A plastic tool bracket, printed in PETG, hangs under a plate of aluminium 6061-T6 on two M4 button-head screws, each tightened to about 2 kN. Design what goes between each screw and the bracket so that the plastic doesn't creep loose and the bracket always returns to the same place. The bracket is 9 mm thick at the screw, with a 6 mm hole and a 9.4 mm pocket for the head; the plate has a 6 mm recess, 2 mm deep, round each thread. Pressing loads try to pry the bracket off with 275 N a screw. Forty-eight are needed yearly.

Under a bare 7.6 mm screw head, 2 kN on the 17 mm² of plastic around a 6 mm hole would be 117 MPa, more than a print can hold. A steel tube has to carry it.

The sleeve is turned in 303 stainless: 4.2 mm inside and 5.95 mm outside. Its 14 mm² wall takes the 2 kN at about 143 MPa. At the tip the chamfer leaves only 8.6 mm², which press on the plate at 232 MPa; 303 yields at about 240 MPa and the plate at about 275 MPa, so both hold, with little to spare in the sleeve. The shank runs through the bracket and into the plate's recess, so it is also a hollow dowel and locates the bracket each time.

A flange of 9 x 1 mm holds the plastic up; the 275 N prying load is 8 MPa under it.

The length matters most. Bracket and recess add up to 11 mm and the shank is 10.95 mm, so the screw has to squeeze the plastic by 0.05 mm before the sleeve bottoms on metal. With a 10.8 mm shank it would be 0.2 mm, which is too much: 2.2% of squeeze in PETG of 2 GPa is 44 MPa, or 1.6 kN on the 35 mm² under the flange, and up to nearly three times that as the load spreads in a 30° cone into the plastic around it. The screw's 2 kN could run out before the sleeve seats, and the plastic would then creep loose. Even a 10.9 mm shank could take 2.2 kN, while 0.05 mm of squeeze takes only 0.4 to 1.1 kN. No print is that true, so the bracket's designer is asked for a seat printed 0.3 mm too thick, then spot-faced until the shank stands out of the bracket by 0.05 mm less than the plate's recess measures, within 0.02 mm: 1.95 mm for a recess of 2 mm. A 0.3 mm chamfer leads the tip in.

The model, in CadQuery, is of the sleeve alone:

```python
"""Bracket sleeve. Origin in its tip, drawn flange up; under the plate it sits the other way up, flange down."""

import cadquery as cq

LEAD_IN = 0.3
SLIP = 0.05
PINCH = 0.05  # the shank ends so far short of the recess's floor until the screw squeezes the print
SLEEVE_RECESS = 2
BRACKET_SEAT = 9
BRACKET_SLEEVE, BRACKET_SLEEVE_FLANGE = (4.2, 6), (9, 1)  # hollow dowels into the tool plate
BRACKET_SLEEVE_L = BRACKET_SEAT + SLEEVE_RECESS - PINCH

shank = BRACKET_SLEEVE
flange = BRACKET_SLEEVE_FLANGE
length = BRACKET_SLEEVE_L

(inside, hole), (outside, thick) = shank, flange

result = (
    cq.Workplane("XY")
    .circle((hole - SLIP) / 2)
    .extrude(length)
    .faces("<Z")
    .chamfer(LEAD_IN)
    .faces(">Z")
    .workplane()
    .circle(outside / 2)
    .extrude(thick)
    .faces(">Z")
    .workplane()
    .hole(inside)
)
```
